- If the control fails, this part catches a robot turning about its upright axis. It may be spent in doing so, and must then be quick to renew.
- Datum: a level seat on the fixed base, 68 mm wide and reaching from 85 to 103 mm from the axis. It has two M8 threads 93 mm out, 40 mm apart across it.
- What hits it: a cast tooth 14 mm wide on the turning part, its underside 39 mm above the seat, reaching 95 mm from the axis. It comes from either side.
- Room: a lug sweeps past 47 mm above the seat.
- Energy: about 250 J at full speed. A slow push by the drive, 230 N m about the axis, must leave no bend.
- Coolant splashes; 2,000 a year.

A spring or rubber block for 250 J won't fit under the lug. Bending steel takes that energy in little space, so I make an upright blade of soft S235, laser-cut from 15.88 mm plate, drilled and painted.

The blade rises to 46 mm and overlaps the tooth by 7. It tapers from 18 mm wide at the root to 12 near the top, and 4 mm radii at the root keep it from cracking there. The foot is 66 mm wide and 14 high, with two 8.4 mm holes for the M8 screws.

The tooth pushes about 28.5 mm above the root. Bending starts in earnest at 15.88 × 18² / 4 × 235 = 302,000 N mm, or 10.6 kN. The drive alone pushes with 230 / 0.09 = 2.6 kN, so it does no harm. As the steel hardens toward 360 MPa the root carries 463 N m, and 250 J then bends it about 31°. That angle is still to be tested.

The part in CadQuery (millimetres):

```python
"""J1 stop; J1 is the robot's upright axis.

The seat is y = 0 and Y points up; X runs across the seat from its middle.
Z runs through the plate toward the axis, from the face that lies 101 mm out.
"""

import cadquery as cq

J1_STOP_T = 15.88
J1_STOP_SCREWS = 40
J1_STOP_OUTLINE, J1_STOP_FILLET = [(33, 0), (33, 14), (9, 14), (6, 37), (6, 46)], 4


def arch(half):
    """An outline from its half at u > 0."""
    return half + [(-u, v) for u, v in reversed(half) if u]


root_x, root_y = J1_STOP_OUTLINE[2]

blade = (
    cq.Workplane("XY")
    .polyline(arch(J1_STOP_OUTLINE))
    .close()
    .extrude(J1_STOP_T)
    .edges("|Z")
    .edges(cq.selectors.BoxSelector((-root_x - 1, root_y - 1, -1), (root_x + 1, root_y + 1, J1_STOP_T + 1)))
    .fillet(J1_STOP_FILLET)
)

result = (
    blade.copyWorkplane(cq.Workplane("XZ", origin=(0, 0, J1_STOP_T / 2)))
    .pushPoints([(J1_STOP_SCREWS / 2, 0), (-J1_STOP_SCREWS / 2, 0)])
    .hole(8.4)
)
```
